- Inside a hollow lifting column, this stationary part holds the ball nut that raises the column and the two blocks that guide it.
- Datum: screw axis, at the level of the saddle it stands on; y points backward.
- Column walls slide past at x = ±29. A cover strip, 32 mm wide, closes the middle of the front between y = −24 and −27.
- A fixed upright's face lies at y = −28 and reaches 126 mm up. It has M5 holes at x = ±22.5, z = 20 and 100, and 5 mm dowel holes at (x, z) = (−22.5, 33) and (22.5, 87).
- Guide blocks: faces at y = 18, centres at z = 30 and 90, M4 threads on 26 × 26 mm.
- Screw 16 mm; nut body 28 × 47 mm, with M5 on a 38 mm circle.
- A bump-stop post with an M4 stud stands on top at x = 19.
- Screw thrust up to 1,000 N. 12 a year.

The part must reach out of a moving column without touching its cover. Two wings, from x = 17 to 28 on each side, pass beside the 32 mm strip with 1 mm to spare and meet the upright at y = −28. The body is 56 mm wide, 1 mm clear of each column wall.

I mill it from 6061-T6 bar. It is 176 mm high because the nut sits above the guide blocks. The nut's 28 mm seat is 48 mm deep and starts at z = 128, above the highest block screws at z = 103. Below it a 17 mm bore clears the screw, and the block screws pass beside that bore with 2.2 mm of metal between.

The thrust acts 28 mm from the upright and makes 28 Nm. About the lower edge, each upper M5 screw takes 28,000 × 100 / (2 × (100² + 20²)) = 135 N. Dowels carry the position.

The model, in build123d:

```python
"""Nut carrier."""

import math
from build123d import *

UP = (0, 0, 1)
RIGHT = (1, 0, 0)
BACK = (0, 1, 0)
FRONT = (0, -1, 0)
BOTH = (-1, 1)
PITCH = {2.5: 0.45, 3: 0.5, 4: 0.7, 5: 0.8, 6: 1, 10: 1, 12: 1.75}  # M10 is the fine thread
CLEAR = {2.5: 2.9, 3: 3.4, 4: 4.5, 5: 5.5, 6: 6.6}
LEAD_IN, PIN_DEPTH = 0.5, 9
TIGHT = 0.02


def row(count, pitch, middle=0):
    return [middle + (k - (count - 1) / 2) * pitch for k in range(count)]


def ring(circle, z, first=45, count=4):
    turns = [math.radians(first + k * 360 / count) for k in range(count)]
    return [(circle / 2 * math.cos(a), circle / 2 * math.sin(a), z) for a in turns]


Z_UP = 266
BLOCK_H = 24
BLOCK_HOLES = row(2, 26)
WEB_TOP = 17
BLOCK_TOP = WEB_TOP + BLOCK_H
BUFFER_L = 6
BRIDGE_Z = 875
SADDLE_T = 16
SADDLE_Z = BRIDGE_Z + BLOCK_TOP
SADDLE_TOP = SADDLE_Z + SADDLE_T
UPRIGHT_T = 16
UPRIGHT_H = 126
UPRIGHT_Y = -36
WING_SCREWS, WING_PINS = [(x, z) for x in row(2, 45) for z in (20, 100)], list(zip(row(2, 45), (33, 87)))
COLUMN_Z = 660
Z_RAIL_Y = 42
COVER_WAY = 34
CARRIER_W, CARRIER_L, CARRIER_FRONT, Z_BLOCKS = 56, 176, -19, (30, 90)
CARRIER_Z = COLUMN_Z + BUFFER_L + Z_UP
SCREW_D = 16
NUT_D = 28
NUT_L = 47
NUT_CIRCLE = 38
Z_BUFFER_X = 19


def at(spot, way=UP, across=None):
    return Location(Plane(spot, x_dir=across or (BACK if way[0] else RIGHT), z_dir=way))


def holes(spots, way, d, depth):
    with Locations(*[at(p, way) for p in spots]):
        Cylinder(d / 2, depth, align=(Align.CENTER, Align.CENTER, Align.MAX), mode=Mode.SUBTRACT)


def tapped(spots, way, size, depth):
    """A blind thread, drilled three and a half pitches deeper."""
    holes(spots, way, size, depth)
    holes(spots, way, size - PITCH[size], depth + 3.5 * PITCH[size])


def lead_in(spots, way, d, size=LEAD_IN):
    with Locations(*[at(p, way) for p in spots]):
        Cone(d / 2, d / 2 + size, size, align=(Align.CENTER, Align.CENTER, Align.MAX), mode=Mode.SUBTRACT)


def seats(spots, way, d, depth):
    holes(spots, way, d, depth)
    lead_in(spots, way, d, LEAD_IN if d > 8 else 0.3)


def block(xs, ys, zs, mode=Mode.ADD):
    with Locations((min(xs), min(ys), min(zs))):
        Box(*(max(v) - min(v) for v in (xs, ys, zs)), align=Align.MIN, mode=mode)


CARRIER_GRIP = 30

back, wing = Z_RAIL_Y - BLOCK_H, UPRIGHT_Y + UPRIGHT_T / 2
lift = SADDLE_TOP - CARRIER_Z
with BuildPart() as carrier:
    block(row(2, CARRIER_W), (CARRIER_FRONT, back), (0, CARRIER_L))
    for s in BOTH:
        block((s * COVER_WAY / 2, s * CARRIER_W / 2), (wing, CARRIER_FRONT), (0, lift + UPRIGHT_H))
    holes([(0, 0, CARRIER_L)], UP, SCREW_D + 1, CARRIER_L)
    seats([(0, 0, CARRIER_L)], UP, NUT_D, NUT_L + 1)
    tapped(ring(NUT_CIRCLE, CARRIER_L), UP, 5, 12)
    spots = [(x, CARRIER_FRONT, middle + z) for middle in Z_BLOCKS for x in BLOCK_HOLES for z in BLOCK_HOLES]
    holes(spots, FRONT, CLEAR[4], back - CARRIER_FRONT)
    holes(spots, FRONT, 7.5, back - CARRIER_FRONT - CARRIER_GRIP)
    tapped([(x, wing, lift + z) for x, z in WING_SCREWS], FRONT, 5, 12)
    seats([(x, wing, lift + z) for x, z in WING_PINS], FRONT, 5 - TIGHT, PIN_DEPTH)
    tapped([(Z_BUFFER_X, 0, CARRIER_L)], UP, 4, 9.5)

result = carrier.part
```
